The greased drive of a slit valve runs between two side plates, in an opening at the front and another at the back. We need one part that closes either, to keep grease inside in a clean room.

- Opening: 74 mm wide and 176 high.
- It rests on two lands in one plane, one along the top edge and 8 mm high, one along the bottom edge and 29 high.
- M3 threads in the lands, seen from outside: 15 mm right of and 85 above the opening's centre, and 15 left and 85 below.
- Moving parts pass 1 mm behind the plane of the lands.
- Outward there are 4 mm of room, screw heads included.
- No load beyond handling; it comes off for service.
- It must not rust or shed paint.
- Two per valve, 600 a year.

Nothing loads this part, so a flat sheet is enough. With moving parts only 1 mm behind it, folded edges would be in the way.

I cut it by laser from 304, which needs no paint. At 73 x 175.4 mm it drops into the opening with 0.5 mm at each side and 0.3 mm at top and bottom.

The screws set the thickness. A 90 degree countersink, 6 mm wide over a 3.4 mm hole, is (6 - 3.4) / 2 = 1.3 mm deep. It would cut right through a 1 mm sheet; 2 mm leaves 0.7 mm under the head and uses half the room outward.

The two holes lie diagonally opposite each other about the centre. The cover therefore fits front and back, and either way up.

The holes lie 84 mm above and below the centre, not 85 as the threads in the brief do. At 85 their centres would be 175.4 / 2 - 85 = 2.7 mm from the cover's edge. The countersink's radius is 3 mm, so both would break out through the edge by 0.3 mm. At 84 there is 0.7 mm of sheet beyond each countersink.

The threads must move too, as the cover doesn't fit them at 85. I ask the designers of the bellows flange, which has the upper land, and of the cylinder, which has the lower one, to move theirs 1 mm towards the opening's centre, to 84 mm. The upper threads then lie in the middle of their 8 mm land.

The model, in OpenSCAD:

```openscad
// Cover.

$fn = 96;

CLEAR = 3.4;  // M3
COVER_W = 73;
COVER_H = 175.4;
COVER_T = 2;
COVER_SCREWS = [[15, 84], [-15, -84]];  // leaves 0.7 of sheet beyond each countersink
COVER_SINK = 6;

eps = 0.01;

// Through hole with a 90 degree countersink, its rim at z = 0
module countersink_hole(d, sink, depth) {
    translate([0, 0, -depth - eps])
        cylinder(d = d, h = depth + 2 * eps);

    sink_depth = (sink - d) / 2;
    translate([0, 0, -sink_depth])
        cylinder(r1 = d / 2, r2 = sink / 2 + eps, h = sink_depth + eps);
}

module cover() {
    difference() {
        translate([-COVER_W / 2, -COVER_H / 2, 0])
            cube([COVER_W, COVER_H, COVER_T]);

        for (p = COVER_SCREWS)
            translate([p[0], p[1], COVER_T])
                countersink_hole(CLEAR, COVER_SINK, COVER_T);
    }
}

cover();
```
